- Keeps two neighbouring roof sheets from creeping down a 9 degree slope.
- Datum: the lower end and top face of the 60 mm wide cover strip between them; "out" is downhill.
- The sheets' edges are 10 mm either side of the strip's centreline. Their capped ends are flush with the strip's end and reach from 10 to 32 mm below its top.
- Drip tabs on the caps start 32 mm down and run outward, falling 4 mm over 12 mm. Stay above them.
- The sheets need 4 mm to grow before they touch.
- The strip has one hole for a 4.2 mm screw, on its centreline, 21 mm uphill of its end.
- Load under full snow, ignoring friction: 340 N, half from each sheet.
- The part must not turn on its screw.
- Outdoors, in view. Six to a roof, 12,000 a year.

One screw would let a plain angle swing round, so the section gets a heel: a step 3 mm deep under the top leg that lies against the end of the cover strip. That step is why I extrude the angle instead of buying stock. It is 6063-T6, sawn to 60 mm, drilled, tumbled and powder coated.

At 60 mm wide it overlaps each sheet by 20 mm. The front leg's inner face stands 4 mm out, the room that the sheets need. It reaches 30 mm down, across 20 of the cap's 22 mm. A leg across the whole cap, 32 mm down, would be too long: once the sheets have moved their 4 mm and rest against it, its tip would be level with the start of the drip tabs, with nothing left for tolerance or paint. Ending 30 mm down, it stays 2 mm above them.

Both legs are 3 mm thick. If the full 340 N pushed at the very tip, the bending stress would be 340 x 30 / (60 x 3² / 6) = 113 MPa, below the alloy's yield. The top leg runs 43 mm up the strip, so the screw sits near its middle.

The model, in CadQuery:

```python
"""Sheet stopper."""

import cadquery as cq

RAFTER_W = 60
STOPPER_TOP, STOPPER_FRONT, STOPPER_T = 50, 33, 3  # the front leg ends 2 mm above the drip tabs
GROWTH = 4  # room between a sheet and its stoppers, for summer heat
STOPPER_FACE = GROWTH + STOPPER_T
CLEAR = 5
STOPPER_SCREW = 28  # from the stopper's front


def stopper_section():
    """An angle whose heel lies against the cover's end at x = 0 and keeps it from turning on its screw."""
    return (
        cq.Workplane("XY")
        .moveTo(STOPPER_FACE - STOPPER_TOP, STOPPER_T)
        .lineTo(STOPPER_FACE, STOPPER_T)
        .lineTo(STOPPER_FACE, STOPPER_T - STOPPER_FRONT)
        .lineTo(GROWTH, STOPPER_T - STOPPER_FRONT)
        .lineTo(GROWTH, 0)
        .lineTo(GROWTH / 2, 0)
        .lineTo(GROWTH / 2, -STOPPER_T)
        .lineTo(0, -STOPPER_T)
        .lineTo(0, 0)
        .lineTo(STOPPER_FACE - STOPPER_TOP, 0)
        .close()
    )


stopper = (
    stopper_section()
    .extrude(RAFTER_W / 2, both=True)
    .edges("|Z and >X and >Y")
    .fillet(1)
    .faces(">Y")
    .workplane(origin=(STOPPER_FACE - STOPPER_SCREW, STOPPER_T, 0))
    .hole(CLEAR)
)

result = stopper
```
